We need the front end piece of a servo motor, 100,000 a year. It bolts the motor to a gearbox and holds the front bearing and shaft seal.

From the mounting face, z = 0, the gearbox at +z, y up; mm:

- Gearbox: takes a 50 h7 pilot, 3 high; four M5 screws on a 70 circle at 45°; 60 square.
- Seal 14 x 35 x 7, pressed in from the front, flush with the pilot or below.
- Bearing 32 x 9, z -6.5 to -15.5, free to slide, 295 N radial. A spring washer 26 x 31.6 pushes it back from a seat at z -5.2.
- Housing: end face at z -7.5, bore 54 with a lead-in from 54.7 over its first 1 mm, to be sealed against oil. Its dowel, 2 across, stands out 2.2 at (17.6, 26.8).
- Four M3 screws arrive at (±26.8, 16.6) and (±16.6, -26.8); tips at z -3.
- Winding resin starts at z -13.2, or at -15 within a 38 circle.

Hub, spigot, ribs and square plate in one piece suit die casting in A380; the fits are then turned. The sides have 1.5 degrees of draft and the cored ring between hub and spigot 4 degrees. That ring leaves 7.5 mm of metal behind the pilot's face, as much as in the plate, and eight 2 mm ribs tie the hub to the plate. The walls are still uneven: hub and spigot are only 2 to 3 mm thick, so pores are likeliest in the thick middle, where the pilot and the seal's bore are turned. The die must therefore form both, with only 0.3 to 0.5 mm a side left to turn, so that the cut stays in the casting's dense skin.

The seats stack up tightly. The seal's bore ends at z -4.2, and a 1 mm web with a 26 mm hole separates it from the spring's seat. The 32 mm bearing bore holds the ring over 7.6 mm, so 295 N presses with only 1.2 MPa. The hub ends at z -14.5, clear of the resin.

The spigot is 53.97 mm across, with a groove that squeezes a 1 mm O-ring by a fifth. The M3 threads are blind: the drill's full width stops 1.3 mm under the mounting face, and a 140 degree point 0.8 mm under it, so the face stays whole. The screws engage by 4.5 mm. The dowel's hole is 2.1 mm, so the spigot alone centres the piece.

The model, in CadQuery:

```python
"""Front flange."""

from math import radians, tan
import cadquery as cq

FRAME = 60
CORNER_R = 5
MOUNT_PCD, MOUNT_D = 70, 5.5
PILOT_D, PILOT_H = 49.99, 3
FLANGE_BACK = -7.5
LUG_OUT, LUG_IN = 26.8, 16.6
FRAME_SCREWS = [(-LUG_OUT, LUG_IN), (LUG_OUT, LUG_IN), (-LUG_IN, -LUG_OUT), (LUG_IN, -LUG_OUT)]
FRAME_THREAD = 5.4
CAST_DRAFT = 1.5
CORE_DRAFT = 4
LEAD_IN = 0.4
CAST_FILLET = 0.8
FRONT_BORE = 54
SPIGOT_L, SPIGOT_WALL, SPIGOT_PLAY = 3.8, 2.7, 0.03
GROOVE_W = 1.4
GROOVE_DEPTH = 0.8
GROOVE_LAND = 1.1
DOWEL_CLEAR = 2.1
DOWEL_ROOM = 3
END_DOWEL = (17.6, LUG_OUT)
SEAL_D = 35
SEAL_BACK = -4.2
SEAL_MOUTH = 1
FRONT_BEARING = (15, 32, 9)  # 6002-2RS C3: bore, outside, width
WASHER_SEAT = -5.2
WASHER_HOLE = 26
FRONT_HUB_D, FRONT_HUB_END, FLANGE_WEB, FLANGE_RIBS, RIB_W = 37, -14.5, -4.5, 8, 2


def section(*points):
    """Half of a round piece's section, ready to be revolved about Z: (diameter, z), or (diameter, z, fillet radius)."""
    outline = [(d / 2, z) for d, z, *_ in points]
    sketch = cq.Sketch().polygon(outline + outline[:1])
    for d, z, radius in (p for p in points if len(p) == 3):
        corner = cq.selectors.NearestToPointSelector((d / 2, z, 0))
        sketch = sketch.reset().vertices(corner).fillet(radius)
    return sketch.reset()


def spigot(bore, root, way):
    """The outside of a spigot with its O-ring groove, from its root to its chamfered end."""
    d, floor = bore - SPIGOT_PLAY, bore - 2 * GROOVE_DEPTH
    steps = [(d, 0), (d, GROOVE_LAND), (floor, GROOVE_LAND), (floor, GROOVE_LAND + GROOVE_W), (d, GROOVE_LAND + GROOVE_W),
             (d, SPIGOT_L - LEAD_IN), (d - 2 * LEAD_IN, SPIGOT_L)]
    return [(across, root + way * along) for across, along in steps]


def drafted(d, depth, degrees):
    return d + 2 * depth * tan(radians(degrees))


def flange_ribs():
    """Ribs between the bearing's hub and the spigot."""
    length = (FRONT_BORE - FRONT_HUB_D) / 2 - SPIGOT_WALL + 1.2
    depth = FLANGE_BACK - FLANGE_WEB
    rib = (
        cq.Workplane("XY", origin=(0, 0, FLANGE_WEB))
        .rect(length, RIB_W)
        .workplane(offset=depth)
        .rect(drafted(length, depth, CORE_DRAFT), drafted(RIB_W, depth, CORE_DRAFT))
        .loft(ruled=True)
        .val()
    )
    return (
        cq.Workplane("XY")
        .polarArray((FRONT_HUB_D + FRONT_BORE - 2 * SPIGOT_WALL) / 4, 0, 360, FLANGE_RIBS)
        .eachpoint(lambda loc: rib.moved(loc))
    )


def flange_pocket():
    """The cored ring behind the flange's web: up the spigot's inside and down the hub."""
    rim, end = FRONT_BORE - 2 * SPIGOT_WALL, FLANGE_BACK - SPIGOT_L
    return [(rim, end), (drafted(rim, end - FLANGE_WEB, CORE_DRAFT), FLANGE_WEB, CAST_FILLET),
            (drafted(FRONT_HUB_D, FLANGE_WEB - FRONT_HUB_END, CORE_DRAFT), FLANGE_WEB, CAST_FILLET), (FRONT_HUB_D, FRONT_HUB_END)]


bore = FRONT_BEARING[1]
back = cq.Workplane("XY", origin=(0, 0, FLANGE_BACK))
plate = cq.Sketch().rect(FRAME, FRAME).vertices().fillet(CORNER_R).reset()
flange = (
    back.placeSketch(plate)
    .extrude(-FLANGE_BACK, taper=CAST_DRAFT)
    .cut(back.circle(PILOT_D / 2).extrude(-FLANGE_BACK))
)

# pilot, seal seat, wave washer's shoulder, bearing seat, hub and spigot
profile = section((PILOT_D - 2 * LEAD_IN, PILOT_H), (PILOT_D, PILOT_H - LEAD_IN), (PILOT_D, 0), (FRONT_BORE - SPIGOT_PLAY, 0),
                  *spigot(FRONT_BORE, FLANGE_BACK, -1), *flange_pocket(),
                  (bore + 2 * LEAD_IN, FRONT_HUB_END), (bore, FRONT_HUB_END + LEAD_IN), (bore, WASHER_SEAT),
                  (WASHER_HOLE, WASHER_SEAT), (WASHER_HOLE, SEAL_BACK), (SEAL_D, SEAL_BACK),
                  (SEAL_D, PILOT_H - SEAL_MOUTH), (SEAL_D + 2 * SEAL_MOUTH, PILOT_H))
flange = flange.union(cq.Workplane("XZ").placeSketch(profile).revolve(360, (0, 0, 0), (0, 1, 0)))
flange = flange.union(flange_ribs())

flange = (
    flange.copyWorkplane(cq.Workplane("XY"))
    .polarArray(MOUNT_PCD / 2, 45, 360, 4)
    .cskHole(MOUNT_D, MOUNT_D + 2 * LEAD_IN, 90)
)

flange = (
    flange
    # blind M3
    .cut(back.pushPoints(FRAME_SCREWS).circle(3 / 2).extrude(FRAME_THREAD))
    .cut(back.pushPoints(FRAME_SCREWS).circle(2.5 / 2).extrude(FRAME_THREAD + 0.8))
    .cut(back.pushPoints([END_DOWEL]).circle(DOWEL_CLEAR / 2).extrude(DOWEL_ROOM))
)

result = flange
```
